Design the guard that closes a cabinet's opening above a circuit breaker, so that no hand reaches the live compartment behind. It stands on the breaker's flat steel roof, which is 586 mm wide.

Heights count from the roof, x from the centre, y rearward from the guard's front plane. Three M6 threads in the roof lie at x = −240, 0 and 240, y = 17. The guard must cover at least 630 mm of width and 145 mm of height; the cabinet leaves 650 and 160.

Two side strips are screwed to its front with M6 screws at x = ±302, heights 17 and 135, and need threads there. A small steel plug guard is welded to the front at the right.

It carries these parts and knocks from hands, and must be earthed through its fixing. Indoor use, 2,000 a year.

This is a wide, lightly loaded screen, so I make it from one DC01 sheet, 2 mm thick, laser-cut and bent twice. It is 638 mm wide and 150 mm high, which covers the opening with a little to spare.

The lower flange is the foot. It reaches 27 mm back and has three 6.6 mm holes for the roof's M6 screws. I end it at x = ±280, so all of it rests on the 586 mm roof. The upper flange reaches back 33 mm and stiffens the long free edge, where a hand would push.

Sheet of 2 mm is too thin for an M6 thread that gets undone in service. The four strip positions therefore have 8.7 mm holes for clinch nuts.

The long edges are within reach, so the flat blank is brushed before bending. After the plug guard is welded on, both are powder-coated together, with the screw seats masked so that bare metal earths the shield.

The part in build123d (millimetres):

```python
"""Upper shield. The roof lies at z = 485, the guard's front plane at y = 68."""

from math import acos, atan2, cos, degrees, radians, sin, tan
from build123d import *

CUT = Mode.SUBTRACT
PX = (1, 0, 0)
PY = (0, 1, 0)
NY = (0, -1, 0)
PZ = (0, 0, 1)
SIDES = (-1, 1)


def polar(centre, radius, angle):
    return centre[0] + radius * cos(radians(angle)), centre[1] + radius * sin(radians(angle))


def bearing(a, b):
    """Direction from a to b, in degrees."""
    return degrees(atan2(b[1] - a[1], b[0] - a[0]))


FRAME_T = 4
SIDE_X = 284
INSIDE_X = SIDE_X - FRAME_T
TOP_Z = 485
SHIELD_X, SHIELD_Y, SHIELD_Z, SHIELD_T = 319, 68, 635, 2
SHIELD_SCREWS = [(x, 85) for x in (-240, 0, 240)]  # x, y
STRIP_SCREW_X = 302
STRIP_SCREW_ZS = (502, 620)
CLINCH_D = 8.7


def outline(points):
    """A face through the corners (u, v), or (u, v, radius) where a corner is rounded."""
    marks = []
    for before, corner, after in zip(points[-1:] + points[:-1], points, points[1:] + points[:1]):
        here = Vector(corner[:2])
        if len(corner) < 3 or not corner[2]:
            marks.append([here])
            continue
        a, b = (Vector(before[:2]) - here).normalized(), (Vector(after[:2]) - here).normalized()
        half = acos(a.dot(b)) / 2
        run = corner[2] / tan(half)
        marks.append([here + a * run, here + (a + b).normalized() * corner[2] * (1 / sin(half) - 1), here + b * run])
    if sum(p[0] * q[1] - q[0] * p[1] for p, q in zip(points, points[1:] + points[:1])) < 0:
        marks = [m[::-1] for m in marks[::-1]]
    edges = []
    for mark, following in zip(marks, marks[1:] + marks[:1]):
        if len(mark) == 3:
            edges.append(Edge.make_three_point_arc(*mark))
        if (following[0] - mark[-1]).length > 1e-6:
            edges.append(Edge.make_line(mark[-1], following[0]))
    return Face(Wire(edges))


def corners(u0, u1, v0, v1, r=0):
    return [(u0, v0, r), (u1, v0, r), (u1, v1, r), (u0, v1, r)]


def faces_of_sheet(line, t, r):
    """Both faces of a bent sheet that lies to the right of the line, with inner bend radius r."""
    ways = [bearing(a, b) for a, b in zip(line, line[1:])]
    near, far = [], []
    for point, come, go in zip(line, ways[:1] + ways, ways + ways[-1:]):
        bend = (go - come + 180) % 360 - 180
        near.append((*point, bend and (r if bend > 0 else r + t)))
        far.append((*polar(point, t / cos(radians(bend / 2)), come + bend / 2 - 90), bend and (r + t if bend > 0 else r)))
    return near, far


def folded(line, t, r=None):
    """Section of a bent sheet; the inner bend radius is one thickness unless given."""
    near, far = faces_of_sheet(line, t, r or t)
    return near + far[::-1]


def prism(axis, start, end, points, mode=Mode.ADD):
    """An outline extruded along an axis; it is given in (y, z), (x, z) or (x, y)."""
    plane, way = {"x": (Plane.YZ, PX), "y": (Plane.XZ, PY), "z": (Plane.XY, PZ)}[axis]
    extrude(Pos(Vector(way) * start) * (plane * outline(list(points))), end - start, dir=way, mode=mode)


def block(x0, x1, y0, y1, z0, z1, mode=Mode.ADD):
    prism("z", z0, z1, corners(x0, x1, y0, y1), mode)


def on(point, way):
    """A place whose z axis points the given way; its x axis points forward if that way is sideways, else to the right."""
    return Location(Plane(point, x_dir=NY if way[0] else PX, z_dir=way))


def rod(d, point, way, length, mode=Mode.ADD):
    add(Solid.make_cylinder(d / 2, length, Plane(on(point, way))), mode=mode)


def drill(d, point, way, depth):
    rod(d, point, way, depth, CUT)


t = SHIELD_T
with BuildPart() as p:
    prism("x", -SHIELD_X, SHIELD_X, folded([(95, TOP_Z), (SHIELD_Y, TOP_Z), (SHIELD_Y, SHIELD_Z), (101, SHIELD_Z)], t))
    for s in SIDES:
        block(s * INSIDE_X, s * SHIELD_X, SHIELD_Y, 101, TOP_Z, TOP_Z + 2 * t, CUT)
        for z in STRIP_SCREW_ZS:
            drill(CLINCH_D, (s * STRIP_SCREW_X, SHIELD_Y, z), PY, t)
    for x, y in SHIELD_SCREWS:
        drill(6.6, (x, y, TOP_Z), PZ, t)

result = p.part
```
